This block joins an actuator's body to its in-line motor and holds the screw's bearings. Datum: body joint, z rearward; y up from the machine; screw axis y 31.

- Body: 54 wide, 26 high, with an open channel 35 wide above y 5; M4 threads at x ±22, y 5.5 and 20; 3 mm dowels at x ±22, y 13.
- Body cover: top y 56, 34 wide inside up to y 41.5, narrowing to 27 at y 45; M3 side screws: −x at z −8, y 32; +x at z −12, y 35.
- Bearings: 26 × 16 long, from z −5; 38 mm clamp ring, four M3 on a 32 circle.
- Rubber stop: 31 × 11 long, ending at z −26.
- At z 38: motor carrier (39 mm spigot, four M4 on a 46 circle) and housing (62 wide, y 0.5 to 78; M4 at x ±25.5, y 48; dowels at x ±25.5, y 13).
- Keys reach down at z 19 and 28.5.
- 507 N thrust; 41 N m from shoves.
- 600 yearly.

Bearings and motor must share an axis, so the block is milled from 6061 and both seats are bored from the rear in one set-up. A single 39 H7 well takes the clamp ring and then the motor carrier's spigot.

The bearing seat is 15.5 mm deep, which leaves the 16 mm pair 0.5 mm proud for the clamp. A boss 33.8 mm wide reaches 20 mm into the body for the cover's screws and the stop, which swells into a 31 mm groove.

The top climbs at 30° from the body's height to the housing's. A 26 × 13 mm window lets keys down to the shaft, under a 3 mm deep pocket for a lid.

The four M4 heads are sunk to a 10.5 mm grip. A downward shove loads the upper two most, with about 41,000 / (2 × 20.8) = 990 N each, and the thrust adds about 370 N.

CAD program (CadQuery, mm):

```python
"""Nose."""

import math
import cadquery as cq

PITCH = {2.5: 0.45, 3: 0.5, 4: 0.7, 5: 0.8}
CLEAR = {2.5: 2.9, 3: 3.4, 4: 4.5}
COUNTERBORE = {3: 6.2, 4: 7.5}
LEAD_IN, EDGE = 0.5, 0.3  # chamfers: where pieces enter, and on small edges
FOOT = 0.5  # caps, blocks and covers stop this far above the base's underside, so only the base bears on the machine
DOWEL_D = 3
DOWEL_HOLE = 5.5  # reamed depth on each side of a joint
BODY_L, BODY_H, AXIS_H = 470, 56, 31
BASE_W = 54
END_SCREWS = [(s * 22, y) for y in (5.5, 20) for s in (-1, 1)]
END_DOWELS = [(s * 22, 13) for s in (-1, 1)]  # they line the block up with the body
END_GRIP = 10.5
SKIRT_W = 38
COVER_T = 2
NEAR_SCREW, FAR_SCREW = (8, 32), (12, 35)  # inset and height; they differ so that the cover fits one way only
BOSS_D, BOSS_W, BOSS_L = 36, SKIRT_W - 2 * COVER_T - 0.2, 20  # reaches into the body at each end; the cover's skirts spring to it
BUMPER_D = 31
BUMPER_SEAT = 5
BUMPER_MOUTH_D, BUMPER_GROOVE_W = 30, 3  # the bumper is squeezed through the mouth and swells into the groove behind it
BEARING_Z = 465  # where the bearings start; like BODY_L, measured from the actuator's front face
BEARING_D = 26
BEARING_W = 8
BEARING_WAY_D = 21.5
RETAINER_PCD = 32
RETAINER_THREAD = 7
RETAINER_HOLES = [(s * RETAINER_PCD / 8 ** 0.5, t * RETAINER_PCD / 8 ** 0.5) for t in (-1, 1) for s in (-1, 1)]
SEAT_L = 2 * BEARING_W - 0.5  # H7; even the thinnest pair stands proud, so the retainer clamps the outer rings
WELL_D = 39  # room for retainer and lock nut; H7 in the nose, where it pilots the motor bracket
MOTOR_PCD = 46
MOTOR_HOLES = [(s * MOTOR_PCD / 8 ** 0.5, t * MOTOR_PCD / 8 ** 0.5) for t in (-1, 1) for s in (-1, 1)]
HOOD_W = 62
HOOD_H = 78
HOOD_R = 4
HOOD_FOOT_R = 2
HOOD_Y = (FOOT + HOOD_H) / 2  # its middle
HOOD_LINE_DROP, HOOD_LINE_W, HOOD_LINE_DEPTH = 6, 0.8, 0.5  # the seam below the top, along each side and down the nose
NOSE_L = 38
NOSE_ANGLE = math.atan2(HOOD_H - BODY_H, NOSE_L)
ACCESS_W, ACCESS_L, ACCESS_R, ACCESS_PITCH, ACCESS_UP = 50, 20, 4, 40, 26
ACCESS_T, ACCESS_PLAY, ACCESS_THREAD = 3, 0.2, 6
WINDOW_W, WINDOW_L, WINDOW_R, WINDOW_Z = 26, 13, 4.5, 24  # reaches lock nut and coupling
BRACKET_THREAD = 8
TIE_SCREWS = [(s * 25.5, 48) for s in (-1, 1)]  # they hold the motor cover to the nose
TIE_THREAD = 10
HOOD_DOWELS = [(s * 25.5, 13) for s in (-1, 1)]  # at both ends of the motor cover
AXIS_AT = [(0, AXIS_H)]


def rear(points, z):
    return cq.Workplane("XY", origin=(0, 0, z)).pushPoints(points)


def front(points, z):
    plane = cq.Plane(origin=(0, 0, z), xDir=(-1, 0, 0), normal=(0, 0, -1))
    return cq.Workplane(plane).pushPoints([(-x, y) for x, y in points])


def bore(part, places, d, depth, lead=0.0):
    """Flat-bottomed holes, each down the z of its place, with a 45 degree lead-in."""
    part = part.cut(places.circle(d / 2).extrude(-depth))
    if lead:
        cone = cq.Solid.makeCone(d / 2 + lead, d / 2, lead, cq.Vector(0, 0, 0), cq.Vector(0, 0, -1))
        part = part.cut(places.eachpoint(lambda loc: cone.moved(loc)))
    return part


def tapped(part, places, d, depth):
    """Blind threads, drilled three pitches deeper."""
    part = bore(part, places, d, depth)
    return bore(part, places, d - PITCH[d], depth + 3 * PITCH[d])


def counterbored(part, places, d, sink, through):
    part = bore(part, places, COUNTERBORE[d], sink)
    return bore(part, places, CLEAR[d], through)


def dowelled(part, places, d=DOWEL_D, depth=DOWEL_HOLE):
    """Reamed holes, drilled 1 deeper."""
    part = bore(part, places, d, depth, EDGE)
    return bore(part, places, d - 0.2, depth + 1)


def rounded(width, height, radius):
    return cq.Sketch().rect(width, height).vertices().fillet(radius)


def nose_plan():
    """The nose seen from above, drawn with its length along z."""
    w, hood = BASE_W / 2, HOOD_W / 2
    # the sides curve in, starting square to the rear face
    r = (NOSE_L ** 2 + (hood - w) ** 2) / (2 * (hood - w))
    half = math.asin(NOSE_L / r) / 2
    x, z = hood - r * (1 - math.cos(half)), NOSE_L - r * math.sin(half)
    return (
        cq.Workplane("XZ")
        .moveTo(-w, 0)
        .lineTo(w, 0)
        .threePointArc((x, z), (hood, NOSE_L))
        .lineTo(-hood, NOSE_L)
        .threePointArc((-x, z), (-w, 0))
        .close()
    )


SLOPE = cq.Plane(  # on the nose, at the access plate's middle
    origin=(0, BODY_H + ACCESS_UP * math.sin(NOSE_ANGLE), ACCESS_UP * math.cos(NOSE_ANGLE)),
    xDir=(1, 0, 0),
    normal=(0, math.cos(NOSE_ANGLE), -math.sin(NOSE_ANGLE)),
)
ACCESS_HOLES = [(s * ACCESS_PITCH / 2, 0) for s in (-1, 1)]
NOSE_LINE_DROP = HOOD_LINE_DROP * math.cos(NOSE_ANGLE)  # below the slope

# the sloping top with its rounded edges
top = (
    cq.Workplane("XY")
    .rect(HOOD_W, 4 * HOOD_H)
    .extrude(-2 * HOOD_H)
    .edges("|Y and >Z")
    .fillet(HOOD_R)
)
hood = (
    cq.Workplane("XY")
    .center(0, HOOD_Y)
    .rect(HOOD_W, HOOD_H - FOOT)
    .extrude(NOSE_L)
    .edges("|Z and >Y")
    .fillet(HOOD_R)
    .edges("|Z and <Y")
    .fillet(HOOD_FOOT_R)
)
nose = (
    cq.Workplane(obj=top.val().moved(SLOPE.location))
    .intersect(nose_plan().extrude(-(HOOD_H + 1)))
    .intersect(hood)
)

# the seam runs out as the sides curve in
nose = nose.cut(
    cq.Workplane(SLOPE)
    .workplane(offset=-NOSE_LINE_DROP)
    .pushPoints([(s * HOOD_W / 2, 0) for s in (-1, 1)])
    .box(2 * HOOD_LINE_DEPTH, 2 * NOSE_L, HOOD_LINE_W)
)

boss = (
    cq.Workplane("XY")
    .center(0, AXIS_H)
    .circle(BOSS_D / 2)
    .extrude(-BOSS_L)
    .intersect(cq.Workplane("XY").center(0, AXIS_H).rect(BOSS_W, BOSS_D + 2).extrude(-BOSS_L))
    .faces("<Z")
    .edges()
    .chamfer(LEAD_IN)
)
nose = nose.union(boss)

# the seats for bearings, clamp ring and stop, and the holes that join the block to the body and its cover
floor = BEARING_Z + SEAT_L - BODY_L
nose = bore(nose, rear(AXIS_AT, NOSE_L), WELL_D, NOSE_L - floor, LEAD_IN)
nose = bore(nose, rear(AXIS_AT, floor), BEARING_D, SEAT_L, LEAD_IN)
nose = bore(nose, front(AXIS_AT, -BOSS_L), BUMPER_MOUTH_D, BUMPER_SEAT, LEAD_IN)
nose = bore(nose, front(AXIS_AT, -BOSS_L + BUMPER_SEAT - BUMPER_GROOVE_W), BUMPER_D, BUMPER_GROOVE_W)
nose = bore(nose, front(AXIS_AT, -BOSS_L), BEARING_WAY_D, BOSS_L)
nose = tapped(nose, rear([(x, AXIS_H + y) for x, y in RETAINER_HOLES], floor), 3, RETAINER_THREAD)
nose = counterbored(nose, rear(END_SCREWS, NOSE_L), 4, NOSE_L - END_GRIP, NOSE_L)
nose = dowelled(nose, front(END_DOWELS, 0))
for s, (inset, y) in ((-1, NEAR_SCREW), (1, FAR_SCREW)):
    nose = nose.cut(cq.Workplane("YZ").center(y, -inset).circle(3 / 2).extrude(s * BOSS_W / 2))  # M3

access = rounded(ACCESS_W + 2 * ACCESS_PLAY, ACCESS_L + 2 * ACCESS_PLAY, ACCESS_R + ACCESS_PLAY)
nose = nose.cut(cq.Workplane(SLOPE).placeSketch(access).extrude(-ACCESS_T))
nose = tapped(nose, cq.Workplane(SLOPE).workplane(offset=-ACCESS_T).pushPoints(ACCESS_HOLES), 3, ACCESS_THREAD)

window = rounded(WINDOW_W, WINDOW_L, WINDOW_R)
nose = nose.cut(
    cq.Workplane("XZ", origin=(0, HOOD_H, WINDOW_Z)).placeSketch(window).extrude(HOOD_H - AXIS_H)
)

nose = tapped(nose, rear([(x, AXIS_H + y) for x, y in MOTOR_HOLES], NOSE_L), 4, BRACKET_THREAD)
nose = tapped(nose, rear(TIE_SCREWS, NOSE_L), 4, TIE_THREAD)
nose = dowelled(nose, rear(HOOD_DOWELS, NOSE_L))

result = nose
```
